Turned by a handwheel, this piece opens and shuts a hose valve. Heights are from the valve's seat, with the valve shut. It carries an 11.4 × 3 mm rubber washer, held by an M4 × 10 screw and squeezed 0.45 mm on the seat. It enters from above through the neck's 9/16-18 UNF thread, of 13 mm minor bore, which runs from 9.6 to 23.3 mm. A steel washer at 23.4 mm, with an 8.3 mm hole, ends the opening travel; 4.5 mm of clear opening is wanted. Above it are a packing of 7.95 mm bore and a nut with an 8.5 mm hole. The wheel's hub, 8.1 mm tall with a 6.1 mm square hole, sits at 39.2 mm under a No. 10-32 nut 3.2 mm thick. A strong hand gives 4 N m, which means up to 1.8 kN along the axis. It works in non-drinking water, and 50,000 are made a year.

I turn it from free-cutting brass bar, with shank and collar in one chucking so that the 8 mm shank runs true in the packing.

The threaded collar is 7.5 mm long, about four full turns after its chamfers. Its top stops 4.94 mm below the steel washer, which gives 3.5 turns of travel and the clear opening asked for.

The head is 12.8 mm across and passes the neck with 0.1 mm a side. Its cup is 1.5 mm deep, half the rubber's thickness, so its rim stays 1.05 mm off the seat when shut. The rim's inner edge is rounded to R 0.3 where the rubber bulges against it.

The 6 mm square sees 4000 / (0.208 × 6³) = 89 MPa in shear at 4 N m. It ends 1.6 mm below the top of the hub, so the nut clamps the wheel against the shoulder.

CAD program (OpenSCAD, mm):

```openscad
/*
Stem; z = 0 is the floor of its cup, 2.55 mm above the seat in the shut valve.

SEAT_Z, RIM_Z, WHEEL_Z, STEM_Z and STEM_TOP count from the valve's inlet face, 29 mm below the seat; HUB_Z counts from WHEEL_Z.
*/

$fn = 96;
eps = 0.01;

TIP_D = 4.83;
COLLAR_D = 14.29;  // 9/16-18 UNF on the stem's collar
COLLAR_P = 1.411;
SCREW_D = 4;
PLAY = 0.08;  // comes off the pitch diameter of the male threads on tip and collar, and off the collar's crests
COLLAR_MALE = COLLAR_D - PLAY;
RIM_Z = 52.4;
SEAT_Z = 29;
CHAMFER = 0.5;  // at the starts of threads
DISC_D = 11.4;
DISC_T = 3;
DISC_SQUEEZE = 0.45;
WHEEL_Z = 71.2;
HUB_Z = -3;
STEM_Z = SEAT_Z - DISC_SQUEEZE + DISC_T;  // its place in the shut valve
SHANK_D = 8;
STEM_TOP = 81;
STEM_L = STEM_TOP - STEM_Z;
// the cup passes the neck's bore; its round-edged rim stays clear of the seat
HEAD_D = 12.8;
HEAD_T = 2;
CUP_L = DISC_T / 2;
CUP_EDGE = 0.3;
LIFT = 3.5 * COLLAR_P;
COLLAR_L = 7.5;
COLLAR_LEAD = 0.9;
COLLAR_TOP = RIM_Z - LIFT - STEM_Z;
COLLAR_Z = COLLAR_TOP - COLLAR_L;
SQUARE_AF = 6;
SQUARE_Z = WHEEL_Z + HUB_Z - STEM_Z;
SQUARE_L = 6.5;
TIP_Z = SQUARE_Z + SQUARE_L;
RELIEF_D = 3.8;
RELIEF_L = 1.3;
TAP_L = 8.5;
TAP_DRILL = 3.3;
TAP_DRILL_L = 10.6;

head = HEAD_D / 2;
shank = SHANK_D / 2;
collar = COLLAR_MALE / 2;
tip = TIP_D / 2;
relief = RELIEF_D / 2;

// A half section of (radius, height) points, revolved about Z.
module turned(points) {
    rotate_extrude() polygon(points);
}

module stem() {
    difference() {
        turned([
            [0, -CUP_L], [head, -CUP_L], [head, HEAD_T], [shank, HEAD_T],
            [shank, COLLAR_Z], [collar - COLLAR_LEAD, COLLAR_Z], [collar, COLLAR_Z + COLLAR_LEAD],
            [collar, COLLAR_TOP - COLLAR_LEAD], [collar - COLLAR_LEAD, COLLAR_TOP], [shank, COLLAR_TOP],
            [shank, TIP_Z - CHAMFER], [shank - CHAMFER, TIP_Z],
            [relief, TIP_Z], [relief, TIP_Z + RELIEF_L], [tip, TIP_Z + RELIEF_L],
            [tip, STEM_L - CHAMFER], [tip - CHAMFER, STEM_L], [0, STEM_L]
        ]);

        // cup for the seat washer, with a rounded inner edge
        turned(concat(
            [[0, -CUP_L - eps], [0, 0], [DISC_D / 2, 0]],
            [for (a = [180 : 7.5 : 270])
                [DISC_D / 2 + CUP_EDGE + CUP_EDGE * cos(a), -CUP_L + CUP_EDGE + CUP_EDGE * sin(a)]],
            [[DISC_D / 2 + CUP_EDGE, -CUP_L - eps]]
        ));

        // square for the handwheel
        translate([0, 0, SQUARE_Z])
            linear_extrude(SQUARE_L + eps)
                difference() {
                    circle(r = SHANK_D);
                    square(SQUARE_AF, center = true);
                }

        // tapped hole for the seat screw
        turned([
            [0, -eps], [SCREW_D / 2, -eps], [SCREW_D / 2, TAP_L], [TAP_DRILL / 2, TAP_L],
            [TAP_DRILL / 2, TAP_DRILL_L], [0, TAP_DRILL_L + 0.3 * TAP_DRILL]
        ]);
    }
}

stem();
```
